Each sideways arm of a six-armed drone is propped from the waist frame below it. The prop crosses open air beside the battery.

Datum: ground z = 0, hub at y = 0, y outward, in mm. Everything lies in one upright plane.

- Waist rail: 32 mm square tube running fore and aft, from y = 284 to 316 and z = 773 to 805. The prop's axis meets its outer face at z = 799.
- Arm spoke: 60 mm round tube along y, axis at z = 1,045. The prop's axis meets that axis at y = 735.
- Both are 6061 aluminium.
- Hard touchdown, estimated: 3.4 kN along the prop and 370 N·m of bending from its stiff joints. It may take a set but must not break.
- 80 a year, exposed to weather.

Bending governs here, not the push. A round tube suits it and is easy to notch to the spoke.

At 36 × 5 mm the section modulus is 3,334 mm³. The hard touchdown gives 111 MPa of bending and 7 along the tube, 118 together. Welded 6061 yields at about 110 MPa and breaks at 165, so the strut may bend slightly and holds. With a 3 mm wall it would reach 167 and break.

I weld 6061-T6 tube, sawn from stock, to its 6061 neighbours. The upper end is notched to the 60 mm spoke. The lower end is left about 20 mm long and notched over the rail's top outer corner, so the weld runs on two faces of the rail. A 3 mm vent lets the air out during welding. It sits on the underside, 146 mm up the slope from the closed foot, so it can't drain the strut: left open, it would let in water that stands in the foot and may freeze. I therefore shut it with sealant after painting, once the tube is dry inside.

The model, in CadQuery:

```python
"""Side strut. It lies along X, with its origin where its axis meets the rail's outer face."""

import math
import cadquery as cq

ARM_Z = 1045
HINGE_R = 910
RAIL = 32
RAIL_R = 4
WAIST_Z, WAIST_Y = 773, 300  # the rail's underside, and its middle
ARM_D = 60
SIDE_STRUT_TUBE = (36, 5)
SPOKE_ROOT_R, STRUT_R, SIDE_STRUT_DROP = 210, 735, 6
VENT_D = 3  # lets the air out of a tube while it is welded shut; closed with sealant after painting

d, wall = SIDE_STRUT_TUBE
foot = (0, WAIST_Y + RAIL / 2, WAIST_Z + RAIL - SIDE_STRUT_DROP)
run, rise = STRUT_R - foot[1], ARM_Z - foot[2]
length = math.hypot(run, rise)
spare = RAIL / 2 + 4

# The strut's own frame, as it stands in the machine
place = cq.Location(cq.Plane(origin=foot, xDir=(0, run, rise), normal=(0, -rise, run)))

rail = (
    cq.Workplane("YZ", origin=(0, WAIST_Y, WAIST_Z + RAIL / 2))
    .rect(RAIL, RAIL)
    .extrude(2 * d, both=True)
    .edges("|X")
    .fillet(RAIL_R)
)
spoke = (
    cq.Workplane("XZ", origin=(0, SPOKE_ROOT_R, ARM_Z))
    .circle(ARM_D / 2)
    .extrude(-(HINGE_R - SPOKE_ROOT_R))
)
vent = (
    cq.Workplane("XY", origin=(round(length * 0.3), 0, -d / 2))
    .circle(VENT_D / 2)
    .extrude(d / 2)
)

# Its foot is notched over the corner of the rail.
result = (
    cq.Workplane("YZ", origin=(-spare, 0, 0))
    .circle(d / 2)
    .circle(d / 2 - wall)
    .extrude(length + spare)
    .cut(cq.Workplane(obj=rail.val().moved(place.inverse)))
    .cut(cq.Workplane(obj=spoke.val().moved(place.inverse)))
    .cut(vent)
)
```
